Background: a steel sensor tube lies inside a two-part case and is held at two places by identical supports, 6,000 a year in all. The tube's axis is the datum.

- The tube is 28.575 mm outside. A port stands out of one side, 24 mm along from the support's middle, and a cover wider than the tube is on one end. The support must go on from the side opposite the port.
- Each half of the case offers a seat 17.1 mm from the axis, on opposite sides, square to the port. A seat is 4.8 mm long along the tube. A slot 2.2 mm wide and 1.2 deep runs through its middle, with a 1.4 mm bearing strip on either side.
- The case wall on the port's side is 18 mm from the axis; on the opposite side other parts keep 19 mm away.
- Load: 200 N from the tube toward either seat.
- The tube must come out for replacement without damage. Bake at 85 °C, unpowered.

The support has to open for the tube and then stay shut, so I make it a clip and let the case lock it. It wraps 240° with a 2.2 mm wall. Its rounded tips leave a mouth of about 25.4 mm, so each springs out 1.6 mm to pass the tube.

The feet stand on the arms, 17.1 mm from the axis on both sides. Once the case is closed they rest on the seats, and the arms cannot spread. A 2 mm key on each foot enters the slot and stops the clip turning. The foot is 6 mm wide and covers both bearing strips. Its draft leaves a crest at the middle plane, 0.04 mm higher than the edges, so it doesn't bear over its full 4.5 mm. With a contact stiffness of about 9,200 MPa the mean pressure is 9,200 × tan 1° / 2 = 80 MPa, and 200 N on 2 × 1.4 mm flattens the crest over about 0.9 mm. PBT-GF30, with a strength of some 130 MPa, carries that, though the crest itself may bed in a little.

PBT-GF30 is stiff, springs far enough and stands the bake. At 6,000 a year a mould pays. The clip is 4.5 mm thick, with 1° of draft both ways from its middle plane.

CAD program (OpenSCAD, mm):

```openscad
// Cradle. It snaps on the sensor tube. Each foot stands in the seat of one half of the case and keys into its slot, so the shut case keeps it from opening.

$fn = 144;

CASE_D = 41;
FACE_WALL = 2.2;
FLOOR = CASE_D / 2 - FACE_WALL;  // from the seam to the inside of either face
TUBE_D = 28.575;
DRAFT = 1;
CRADLE_T = 4.5;
CRADLE_WALL = 2.2;
CRADLE_WRAP = 240;
CRADLE_TIP_R = 1;
CRADLE_R = 0.3;
FOOT_W = 6;
KEY_W = 2;
KEY_H = 1;
CRADLE_SEAT_H = 1.2;

inner_r = TUBE_D / 2;
outer_r = inner_r + CRADLE_WALL;
foot_y = FLOOR - CRADLE_SEAT_H;

// angles from the tube's axis to the centres of the fillets
root_a = acos((FOOT_W / 2 + CRADLE_R) / (outer_r + CRADLE_R));
tip_outer_a = CRADLE_WRAP / 2 - asin(CRADLE_TIP_R / (outer_r - CRADLE_TIP_R));
tip_inner_a = CRADLE_WRAP / 2 - asin(CRADLE_TIP_R / (inner_r + CRADLE_TIP_R));

function polar(r, a) = r * [cos(a), sin(a)];
function reverse(v) = [for (i = [len(v) - 1 : -1 : 0]) v[i]];

// trim = 1 leaves out both end points, where a fillet already has them
function arc(r, a0, a1, c = [0, 0], trim = 0) =
    let (n = 2 * ceil($fn * abs(a1 - a0) / 720))
    [for (i = [trim : n - trim]) c + polar(r, a0 + (a1 - a0) * i / n)];

// Each profile is drawn with its walls moved into the material by d.
function half_foot(d) = concat(
    arc(CRADLE_R + d, root_a + 180, 180, polar(outer_r + CRADLE_R, root_a)),
    arc(CRADLE_R - d, 0, 90, [FOOT_W / 2 - CRADLE_R, foot_y - CRADLE_R]),
    [[KEY_W / 2 - d, foot_y - d]],
    arc(CRADLE_R - d, 0, 90, [KEY_W / 2 - CRADLE_R, foot_y + KEY_H - CRADLE_R])
);

function foot(d) =
    let (half = half_foot(d))
    concat(half, [for (p = reverse(half)) [-p.x, p.y]]);

function tip(d) =
    let (end_a = CRADLE_WRAP / 2 + 90)
    concat(
        arc(CRADLE_TIP_R - d, tip_outer_a, end_a, polar(outer_r - CRADLE_TIP_R, tip_outer_a)),
        arc(CRADLE_TIP_R - d, end_a, tip_inner_a + 180, polar(inner_r + CRADLE_TIP_R, tip_inner_a))
    );

function outline(d) = concat(
    foot(d),
    arc(outer_r - d, 180 - root_a, tip_outer_a, trim = 1),
    tip(d),
    arc(inner_r + d, tip_inner_a, -tip_inner_a, trim = 1),
    [for (p = reverse(tip(d))) [p.x, -p.y]],
    arc(outer_r - d, -tip_outer_a, root_a - 180, trim = 1),
    [for (p = foot(d)) -p],
    arc(outer_r - d, -root_a, root_a, trim = 1)
);

// Both halves taper from the middle plane to the faces.
module cradle() {
    h = CRADLE_T / 2;
    middle = outline(0);
    face = outline(h * tan(DRAFT));
    n = len(middle);

    polyhedron(
        points = concat(
            [for (p = face) [p.x, p.y, -h]],
            [for (p = middle) [p.x, p.y, 0]],
            [for (p = face) [p.x, p.y, h]]
        ),
        faces = concat(
            [[for (i = [0 : n - 1]) i]],
            [for (k = [0, n], i = [0 : n - 1])
                let (j = (i + 1) % n)
                [k + i, k + n + i, k + n + j, k + j]],
            [[for (i = [n - 1 : -1 : 0]) 2 * n + i]]
        ),
        convexity = 6
    );
}

cradle();
```
